Design the top plate of a welded steel robot hull. It ties the walls together and gives two gasketed covers their seat. Datum: x from the hull's middle plane; y rearward, from 10 mm ahead of the hull's mid-length.

- Walls: x = ±298.5. Nose sheet: y = -578. Rear support lip: y = 556 to 576.
- Support bars below: 30 wide at y = -470, -230, 10; 20 wide at 315.
- Payload studs, shank 14: x = ±200 on the first three bars. They bring 1,000 N, which the bars carry.
- Cover nuts, shank 9: x = 0, ±139, ±278 at y = -557, -470, -230, 10, 44, 544; x = ±278 also at -350, -110, 169, 294, 419. The covers meet at y = 29.
- To pass through from above: battery 340 x 180 at y = -110; electronics 500 x 200 at y = 165; gearboxes within x = ±250, y = 365 to 509.

Hands reach under the rear cover's edge. It works outdoors; 200 a year.

The plate has to be a frame: closed wherever a gasket or bar runs, open wherever something is lowered in. I laser-cut it from 1.5 mm S235, which welds well to thin walls. The bars carry the payload, so the plate needs no more thickness.

It measures 597 x 1,150 and ends at y = 572, so 16 mm lie on the rear lip. Five windows, 524 wide with 10 mm corners, leave side rims of 36.5 mm for nuts and gasket. The battery's window is 200 long, 10 mm more than the pack at each end. The electronics get 243 and the gearboxes 202.

The strip between y = -10 and 60 is 70 wide because both covers end there, each with its own row of screws. The other two payload strips are 40 wide, over 30 mm bars.

Stud holes are 14.4, for welding play; nut holes are 9. The rear top edge is broken by 0.3 mm for the hands. Hands also pass the windows whenever the battery or electronics are fitted or serviced, and edges left sharp from the laser could cut them. So all five windows are broken by 0.3 mm too, on both faces, before the plate is welded in.

The part in FreeCAD (millimetres):

```python
"""Deck."""

import FreeCAD as App
import Part
from FreeCAD import Vector

HULL_X = 300
SHEET, WALL_T, DECK_T = 2, 1.5, 1.5
EDGE_BREAK = 0.3  # the chamfer on cut edges that a hand meets
NOSE_Y = -580
INSIDE_X = HULL_X - WALL_T
TUBES_Y = (-470, -230, 10)  # cross tubes: the payload stands forward, so that the laden vehicle doesn't rear on its 30 degree slope
DECK_END = 572
DECK_OPEN_X = 262
DECK_RIM = 38
DECK_BAR = 40
PAYLOAD_X = 200
PAYLOAD_SHANK = 14
LID_NUT = (9, 13, 3.5)  # shank, spacer head, its height
LID_SCREW_X, LID_SCREW_Y = 278, -557
HATCH_SCREW_Y = 44
HATCH_PITCH = 125
HATCH_BAR, HATCH_BAR_Y = 20, 315
SCREW_ROW = [j * LID_SCREW_X / 2 for j in range(-2, 3)]
LID_SCREWS = [(x, y) for y in (LID_SCREW_Y, *TUBES_Y) for x in SCREW_ROW] + [(s * LID_SCREW_X, (a + b) / 2) for a, b in zip(TUBES_Y, TUBES_Y[1:]) for s in (-1, 1)]
HATCH_SCREWS = [(x, HATCH_SCREW_Y + k * HATCH_PITCH) for k in range(5) for x in SCREW_ROW if abs(x) == LID_SCREW_X or k in (0, 4)]
PAYLOAD_AT = [(s * PAYLOAD_X, y) for y in TUBES_Y for s in (-1, 1)]
WELD_PLAY = 0.4
DECK_FRONT = NOSE_Y + SHEET
DECK_BARS = [*((y - DECK_BAR / 2, y + DECK_BAR / 2) for y in TUBES_Y[:-1]), (TUBES_Y[-1] - DECK_BAR / 2, HATCH_SCREW_Y + 16), (HATCH_BAR_Y - HATCH_BAR / 2 - 2, HATCH_BAR_Y + HATCH_BAR / 2 + 2)]
DECK_WINDOWS = list(zip([DECK_FRONT + DECK_RIM, *(back for _, back in DECK_BARS)], [*(front for front, _ in DECK_BARS), DECK_END - DECK_RIM - 5]))


def rounded_rectangle(half_x, front, back, radius):
    """A face from -half_x to half_x and from front to back."""
    x, low, high = half_x - radius, front + radius, back - radius
    centres = [(x, high), (-x, high), (-x, low), (x, low)]
    arcs = [Part.makeCircle(radius, Vector(cx, cy, 0), Vector(0, 0, 1), 90 * i, 90 * (i + 1)) for i, (cx, cy) in enumerate(centres)]
    edges = []
    for arc, following in zip(arcs, arcs[1:] + arcs[:1]):
        edges += [arc, Part.LineSegment(arc.Vertexes[-1].Point, following.Vertexes[0].Point).toShape()]
    return Part.Face(Part.Wire(edges))


def disc(x, y, diameter):
    return Part.Face(Part.Wire(Part.makeCircle(diameter / 2, Vector(x, y, 0))))


def deck_outline(gap, corner, screw, boss):
    """What deck and gasket share."""
    outline = rounded_rectangle(INSIDE_X - gap, DECK_FRONT + gap, DECK_END - gap, corner)
    openings = [rounded_rectangle(DECK_OPEN_X, front, back, 10) for front, back in DECK_WINDOWS]
    openings += [disc(x, y, screw) for x, y in LID_SCREWS + HATCH_SCREWS]
    openings += [disc(x, y, boss) for x, y in PAYLOAD_AT]
    return outline.cut(openings).Faces[0]


deck = deck_outline(0, 1, LID_NUT[0], PAYLOAD_SHANK + WELD_PLAY).extrude(Vector(0, 0, DECK_T))

flats = [face for face in deck.Faces if face.BoundBox.ZLength < DECK_T / 2]
windows = [wire for face in flats for wire in face.Wires if not wire.isSame(face.OuterWire) and wire.Length > 2 * DECK_OPEN_X]  # the round holes are far shorter
deck = deck.makeChamfer(EDGE_BREAK, [edge for wire in windows for edge in wire.Edges])  # hands pass here with the battery and electronics

# hands meet the rear top edge under the rear cover
x, y, z = -HULL_X, DECK_END, DECK_T - EDGE_BREAK
rear_edge = Part.Face(Part.makePolygon([Vector(x, y - 1, z + 1), Vector(x, y + 1, z - 1), Vector(x, y + 1, z + 1), Vector(x, y - 1, z + 1)]))
deck = deck.cut(rear_edge.extrude(Vector(2 * HULL_X, 0, 0)))

result = deck
Part.show(result)
```
